The wheel centre for a 1.15 kg indoor robot joins a soft hollow tyre to a metal hub. Datum: wheel axis and mid-plane, outward positive.

- **Hub:** a hexagon 11.8 mm across flats and 6.5 mm long, whose end face stands at +1.5 mm. It has an M4 thread for a screw with an 8 mm head, put in from outside.
- **Tyre:** two beads of 26 mm inner radius, each lying 14.2 to 16.8 mm from the mid-plane. Its sidewalls meet the centre at 28.2 mm radius, out to ±19 mm.

The motor drives with up to 0.32 N m, reversing constantly. A landing can put 56 N on one wheel. The outside face is on show and should look light and open. Supply 6,000 a year.

An open, spoked shape with tyre grooves suits injection moulding. ABS is tough enough for knocks and takes the blue finish.

The barrel is 38 mm wide and 28.2 mm in radius at its flanges. Grooves with floors at 26 mm hold the beads between each flange and a ridge 1.2 mm high. These grooves are undercuts, so two slides form them, while the spokes and boss release along the axis.

The hexagonal socket is 5 mm deep and 12.06 mm across flats at its mouth, with 0.6° of draft. Its floor is a 2.5 mm web that the M4 screw clamps, and the screw's head sits sunk in the boss.

Seven spokes, 3.8 mm wide and 5.4 mm high, dish outwards by 9 mm. At 0.32 N m each carries about 1.9 N at the barrel, which bends it to under 4 MPa. The 56 N landing should be checked by a drop test.

The part in FreeCAD (millimetres):

```python
"""Rim."""

import math

import FreeCAD as App
import Part
from FreeCAD import Vector

RIM_R, RIM_W, FLANGE_T = 28.2, 38, 1.8
BEAD_R, BEAD_Z, RIDGE_R = 26, 13.6, 27.2  # bead grooves
BARREL_R = 24
SPOKES, SPOKE_W, SPOKE_H, SPOKE_PHASE = 7, 3.8, 5.4, -5
SPOKE_HUB_Z, SPOKE_RIM_Z = 2, 11
BOSS_R, BOSS_TOP = 8, 7.5
WHEEL_HEX, HEX_FLOOR, HEX_DEPTH, WEB_T = 12, 1.5, 5, 2.5  # 12 mm model-car wheel hexagon
LEAST_DRAFT = 0.6


def outline(points):
    """A closed outline."""
    return Part.Face(Part.makePolygon(points + points[:1]))


def prism(points, start, end, taper):
    """Extrudes a counterclockwise outline from one level to another, narrowing by the taper."""
    inset = (end - start) * math.tan(math.radians(taper))
    low = [Vector(x, y, start) for x, y in points]
    high = []
    for before, p, after in zip(low[-1:] + low[:-1], low, low[1:] + low[:1]):
        u = (p - before).normalize()
        v = (after - p).normalize()
        inward = Vector(0, 0, 1).cross(u + v) * (inset / (1 + u.dot(v)))
        high.append(p + inward + Vector(0, 0, end - start))
    wires = [Part.makePolygon(level + level[:1]) for level in (low, high)]
    return Part.makeLoft(wires, True, True)


def turned(points):
    """Revolves an outline of (radius, z) about Z."""
    profile = outline([Vector(r, 0, z) for r, z in points])
    return profile.revolve(Vector(0, 0, 0), Vector(0, 0, 1), 360)


face, flange, mouth = RIM_W / 2, RIM_W / 2 - FLANGE_T, HEX_FLOOR - HEX_DEPTH
groove = [(RIM_R, flange), (BEAD_R, flange - 0.4), (BEAD_R, BEAD_Z), (RIDGE_R, BEAD_Z - 0.2), (RIDGE_R, BEAD_Z - 1.2), (BEAD_R, BEAD_Z - 1.4)]

# barrel with a stepped lip and two bead grooves
barrel = turned([(BARREL_R + 0.5, -face), (BARREL_R, SPOKE_RIM_Z), (BARREL_R + 0.2, face - 2.8), (BARREL_R + 1.2, face - 1.4), (BARREL_R + 2.3, face - 1.1),
                 (BARREL_R + 2.6, face), (RIM_R, face), *groove, *[(r, -z) for r, z in groove[::-1]], (RIM_R, -face)])
lip = [e for e in barrel.Edges if abs(e.CenterOfMass.z - face) < 0.01 and e.BoundBox.XMax > RIM_R - 0.1]
barrel = barrel.makeFillet(0.6, lip)

# centre boss, sunk for the screw head
boss = turned([(2.2, HEX_FLOOR), (2.2, HEX_FLOOR + WEB_T), (4.6, HEX_FLOOR + WEB_T), (5.2, BOSS_TOP), (BOSS_R - 0.3, BOSS_TOP),
               (BOSS_R + 0.4, SPOKE_HUB_Z + 0.6), (BOSS_R + 0.2, mouth), (2.2, mouth)])
hex_r = (WHEEL_HEX / 2 + 0.03) / math.cos(math.radians(30))
hexagon = [(hex_r * math.cos(math.radians(60 * i)), hex_r * math.sin(math.radians(60 * i))) for i in range(6)]
boss = boss.cut(prism(hexagon, mouth, HEX_FLOOR, LEAST_DRAFT)).removeSplitter()
hex_edges = [e for e in boss.Edges if len(e.Vertexes) == 2 and abs(e.CenterOfMass.z - mouth) < 0.01]
boss = boss.makeChamfer(0.3, hex_edges)

# dished spokes, each spreading into a shoe at the barrel
half = SPOKE_W / 2
section = [(-half, 0), (half, 0), (half - 0.3, SPOKE_H - 0.8), (half - 1, SPOKE_H), (1 - half, SPOKE_H), (0.3 - half, SPOKE_H - 0.8)]
foot = Vector(7, 0, SPOKE_HUB_Z - 0.3)
run = Vector(BARREL_R + 0.6 - 7, 0, SPOKE_RIM_Z - SPOKE_HUB_Z)
shoe = prism([(BARREL_R - 3, -half + 0.4), (BARREL_R + 0.7, -half - 2), (BARREL_R + 0.7, half + 2), (BARREL_R - 3, half - 0.4)],
             SPOKE_RIM_Z - 2.5, SPOKE_RIM_Z + SPOKE_H - 0.6, 2)
# the shoe ends level with the sloping underside of the spoke
side = foot + Vector(0, -10, 0)
below = outline([side, side + run * 2, side + Vector(run.x * 2, 0, 0)]).extrude(Vector(0, 20, 0))
arm = outline([foot + Vector(0, y, z) for y, z in section]).extrude(run)
spoke = shoe.cut(below).fuse(arm).removeSplitter()
spokes = [spoke.rotated(Vector(0, 0, 0), Vector(0, 0, 1), SPOKE_PHASE + i * 360 / SPOKES) for i in range(SPOKES)]

result = barrel.multiFuse([boss] + spokes).removeSplitter()
Part.show(result)
```
